This hook hangs a pallet fork on a rail and houses the lock that fixes its position. Datum: the rail's top edge, and the fork's rear face, which lies against the rail.

The rail is 12.7 mm thick. Its top edge has 16 mm wide notches every 46.5 mm, and the hook must slide over them. The fork's shank is 100 mm wide and ends 54 mm up; the hook is welded to it before the fork is hardened.

The lock pin's axis is vertical, 10 mm behind the shank. Its 14.9 mm body and a 14.5 mm spring go in from below. The spring's upper end bears 33 mm up. The 9.9 mm stem passes on, and a lever stands on the hook's top face, 39 mm up.

The rail pushes the hook rearward with 14 kN and up with 8.9 kN. Keep within 60 mm behind the shank. Painted, greased, muddy; 6,000 a year.

The hook must weld to the fork and go through its furnace, so it is S355. It is forged with its weld grooves in the sides, then milled and bored.

It is 68 mm wide and 34 mm deep, and 16 mm of shank stays free on each side for weld caps. The side grooves are 16 mm deep. I estimate 80 MPa in the welds at the rating, to be tested.

The throat is 14.2 mm, 1.5 mm over the rail. The nose reaches 12 mm down behind it and has a lead-in. The flat of the seat is 48 mm long, so it bridges a 16 mm notch. At each end a 15° ramp lifts the corner, which would otherwise catch in the notches.

The bore is 15.5 mm up to the spring's step at 33 mm, then 10.5 mm through the last 6 mm. Both leave the pin 0.6 mm of play for paint and dirt. The top is milled flat for the lever.

The part in CadQuery (millimetres):

```python
"""Top hook. The origin is where its seat on the rail meets the shank."""

from math import radians, tan
import cadquery as cq

THICK = 12.7
HOOK_DRAFT, HOOK_CORNER_R, HOOK_EDGE_R = 5, 5, 3
THROAT, THROAT_R, NOSE_LEAD = THICK + 1.5, 0.762, 1.5
RAMP_L, RAMP_ANGLE = 10, 15  # both ends of the seat ride over the notches
TOP_HOOK_W, TOP_HOOK_D, TOP_NOSE, TOP_BEVEL, HOOK_TOP, HOOK_TOP_STOCK = 68, 34, 12, 16, 39, 3
LOCK_Y = 10
LOCK_BORE = 15.5
LOCK_GUIDE = 10.5
LOCK_STEP = 6


def hook_forging(width, depth, nose, root, bevel, root_slopes):
    """Widest at y = bevel, where the dies part. Toward the shank, y = 0, its sides close in at 45 deg: the grooves for the welds."""
    draft, back = tan(radians(HOOK_DRAFT)), depth - bevel
    front_slope, back_slope = (tan(radians(slope)) for slope in root_slopes)
    sections = []
    for y, side, tip, end in (
        (0, bevel, bevel * draft, bevel * front_slope),
        (bevel, 0, 0, 0),
        (depth, back * draft, back * draft, back * back_slope),
    ):
        height = nose + root - tip - end
        section = cq.Sketch().rect(width - 2 * side, height).vertices().fillet(HOOK_CORNER_R - tip).reset()
        sections.append(section.moved(cq.Location(cq.Vector(0, tip - nose + height / 2, -y))))
    return (
        cq.Workplane("XZ")
        .placeSketch(*sections)
        .loft(ruled=True)
        .faces(">Y")
        .edges()
        .fillet(HOOK_EDGE_R)
    )


def top_hook_forging():
    return hook_forging(TOP_HOOK_W, TOP_HOOK_D, TOP_NOSE, HOOK_TOP + HOOK_TOP_STOCK, TOP_BEVEL, (HOOK_DRAFT, HOOK_DRAFT))


def hook_throat(width, nose):
    """The room for the rail, with a ramp at each end of the seat and a lead-in on the nose."""
    flat, end, rise = width / 2 - RAMP_L, width / 2 + RAMP_L, 2 * RAMP_L * tan(radians(RAMP_ANGLE))
    throat = (
        cq.Workplane("XZ")
        .polyline([(-end, -2 * nose), (end, -2 * nose), (end, rise), (flat, 0), (-flat, 0), (-end, rise)])
        .close()
        .extrude(-THROAT)
        .faces(">Y")
        .edges(cq.selectors.BoxSelector((-end, THROAT - 1, -1), (end, THROAT + 1, rise)))
        .fillet(THROAT_R)
    )
    lead = (
        cq.Workplane("YZ")
        .polyline([(THROAT, NOSE_LEAD - nose), (THROAT, -2 * nose), (THROAT + nose + NOSE_LEAD, -2 * nose)])
        .close()
        .extrude(end, both=True)
    )
    return throat.union(lead)


stock = (
    cq.Workplane("XY", origin=(0, 0, HOOK_TOP))
    .rect(2 * TOP_HOOK_W, 4 * TOP_HOOK_D)
    .extrude(2 * HOOK_TOP_STOCK)
)
lock = cq.Workplane("XY", origin=(0, LOCK_Y, -TOP_NOSE))
bore = lock.circle(LOCK_BORE / 2).extrude(TOP_NOSE + HOOK_TOP - LOCK_STEP)
guide = (
    cq.Workplane("XY", origin=(0, LOCK_Y, -TOP_NOSE))
    .circle(LOCK_GUIDE / 2)
    .extrude(TOP_NOSE + HOOK_TOP + HOOK_TOP_STOCK)
)

hook = (
    top_hook_forging()
    .cut(hook_throat(TOP_HOOK_W, TOP_NOSE))
    .cut(stock)
    .cut(bore.union(guide))
)

result = hook
```
